A toy quadcopter carries its battery in a holder under the deck, and the user changes the battery by hand from the tail after every four-minute flight. The battery weighs 5.2 g, is 17 mm wide and 6 thick, and reaches from x = -13.5 to 16.5; a foam pad 1 mm thick goes ahead of its nose. Measured from the craft's centre at floor level, the deck's underside is at z = 14, with 1.1 mm screw holes at (-17.5, 0) and (1.2, ±11.4) and 1.6 mm locating holes at (-16.8, ±3.9). A camera cradle hangs below the deck ahead of x = -19.3, arm covers begin 17.6 from the centre on the diagonals, the canopy's side walls come down to z = 11 and stand 13.1 from the centre line beside the two side screw holes, and nothing may hang below z = 4, even while the battery is changed. It must hold the battery in bumps at 1.5 m/s and let its heat out. Yearly need: 200,000.

Frequent changes rule out a lid or a strap, so the tray is open at the tail and latches the battery itself. I mould it in ABS, with 1.05 mm walls and a 0.95 mm floor whose underside is at z = 6.2.

Two slits free a tongue in the floor, 6 mm wide and about 14.6 mm long to its lip. The lip rises 1.2 mm behind the battery. Pressing it down strains the root by 1.5 x 0.95 x 1.2 / 14.6² = 0.8 %, which ABS bears again and again, and takes about 1.2 N. The tongue's end then dips to about z = 4.7. The walls end at x = 10.4, so 6 mm of battery is free to grip.

An open end is weak, so hollow posts stiffen the walls there. Four slots in the floor, 13.5 x 2.8 mm, and an opening under each post let the heat out. Two pegs locate the tray and three screw tabs hold it; the front tab stops 0.2 mm short of the cradle, and the side tabs, which reach y = ±13, only 0.1 mm short of the canopy.

The part in build123d (millimetres):

```python
"""Cell tray. Open at the tail: the cell slides in until the lip rises behind it, and stands 6 out of the walls to be gripped."""

from build123d import *

WALL = 0.95  # the thinnest wall that fills in ABS
INSIDE_R = 0.25  # inside corners of the mouldings
UP = (Align.CENTER, Align.CENTER, Align.MIN)
DECK_Z = 14
SCREW_PLAY_D = 1.7
TRAY_SCREWS = [(-17.5, 0), (1.2, -11.4), (1.2, 11.4)]
TRAY_PEGS, TRAY_PEG_D = [(-16.8, -3.9), (-16.8, 3.9)], 1.6
CELL, CELL_BOARD_L = (27, 17, 6), 3  # the 601727 pouch, and its protection board behind it
CELL_END = CELL[0] / 2 + CELL_BOARD_L
TRAY_Z, TRAY_FRONT, TRAY_W, TRAY_R, TRAY_WALL, TRAY_DRAFT = 6.2, -15.3, 20, 1.6, 1.05, 1
CELL_Z = TRAY_Z + WALL
TAB_W, TAB_T, TAB_OUT = 4.2, 1.2, 1.6
VENT, VENTS_X, VENTS_Y, POST_VENT, POST_VENT_Y = (13.5, 2.8), -6.2, (-6, -2, 2, 6), (3.6, 5), 8.6  # the cell's heat leaves here
TONGUE_ROOT, TONGUE_W, TONGUE_GAP, LIP_H, LIP_L = 2, 6, 1.4, 1.2, 2.6  # the floor's tongue latches the cell; 1.2 N at its lip frees it, at 0.8 % strain
BULGE_X, BULGE_L, BULGE_Y = 7, 6.8, 12.7  # hollow posts stiffen the tray's open mouth
TRAY_REAR = BULGE_X + BULGE_L / 2


def mirrored(half):
    """A closed outline from its half on the +y side."""
    return [(x, -y) for x, y in half] + list(half[::-1])


def tray_outline(inset=0.0):
    with BuildSketch(Plane.XY.offset(DECK_Z)) as outline:
        with Locations(((TRAY_FRONT + BULGE_X) / 2, 0)):
            RectangleRounded(BULGE_X - TRAY_FRONT - 2 * inset, TRAY_W - 2 * inset, TRAY_R - inset)
        with Locations((BULGE_X, 0)):
            RectangleRounded(BULGE_L - 2 * inset, 2 * (BULGE_Y - inset), TRAY_R - inset)
    return outline.sketch


def tray_mouth(grow=0.0):
    """The way in for the cell, flared at the tail."""
    half = TRAY_W / 2 - TRAY_WALL + grow
    with BuildPart() as mouth:
        with BuildSketch(Plane.XY.offset(DECK_Z)):
            Polygon(*mirrored([(BULGE_X, half), (TRAY_REAR - 0.6, half), (TRAY_REAR + 0.4 + grow, half + 0.7)]), align=None)
        extrude(amount=CELL_Z - DECK_Z, taper=TRAY_DRAFT)
    return mouth.part


with BuildPart() as tray:
    extrude(tray_outline(), amount=TRAY_Z - DECK_Z, taper=TRAY_DRAFT)
    fillet(tray.faces().sort_by(Axis.Z)[0].edges(), 0.8)
    with BuildSketch(Plane.XY.offset(DECK_Z)):
        with Locations((TRAY_SCREWS[0][0], 0)):  # this tab ends short of the camera's cradle
            RectangleRounded(2 * TAB_OUT, TAB_W, 1)
        with Locations((TRAY_PEGS[0][0] + 0.5, 0)):
            RectangleRounded(4, 2 * TRAY_PEGS[-1][1] + 3, 1)
        with Locations((TRAY_SCREWS[-1][0] + 0.5, 0)):
            RectangleRounded(TAB_W + 1, 2 * (TRAY_SCREWS[-1][1] + TAB_OUT), 1)
    extrude(amount=-TAB_T)
    with Locations(*[(x, y, DECK_Z) for x, y in TRAY_PEGS]):
        Cone(TRAY_PEG_D / 2 - 0.1, TRAY_PEG_D / 2 - 0.25, WALL, align=UP)
    with BuildPart(mode=Mode.SUBTRACT) as room:
        extrude(tray_outline(TRAY_WALL), amount=CELL_Z - DECK_Z, taper=TRAY_DRAFT)
        fillet(room.faces().sort_by(Axis.Z)[0].edges(), INSIDE_R)
    add(tray_mouth(), mode=Mode.SUBTRACT)
    with Locations(*[(x, y, DECK_Z) for x, y in TRAY_SCREWS]):
        Hole(SCREW_PLAY_D / 2, TAB_T)
    with BuildSketch(Plane.XY.offset(TRAY_Z)):
        with Locations(*[(VENTS_X, y) for y in VENTS_Y]):
            SlotOverall(*VENT)
        with Locations((BULGE_X, -POST_VENT_Y), (BULGE_X, POST_VENT_Y)):
            RectangleRounded(*POST_VENT, 1)
        with Locations(((TONGUE_ROOT + CELL_END) / 2, 0)):
            with GridLocations(0, TONGUE_W + TONGUE_GAP, 1, 2):
                SlotOverall(CELL_END - TONGUE_ROOT, TONGUE_GAP)
    extrude(amount=WALL, mode=Mode.SUBTRACT)
    with BuildSketch(Plane.XZ):
        Polygon((BULGE_X, TRAY_Z), (CELL_END + LIP_L, TRAY_Z), (CELL_END + LIP_L, CELL_Z - 0.2), (CELL_END + 0.6, CELL_Z + LIP_H), (CELL_END + 0.1, CELL_Z + LIP_H),
                (CELL_END, CELL_Z), (BULGE_X, CELL_Z), align=None)
    extrude(amount=TONGUE_W / 2, both=True)

result = tray.part
```
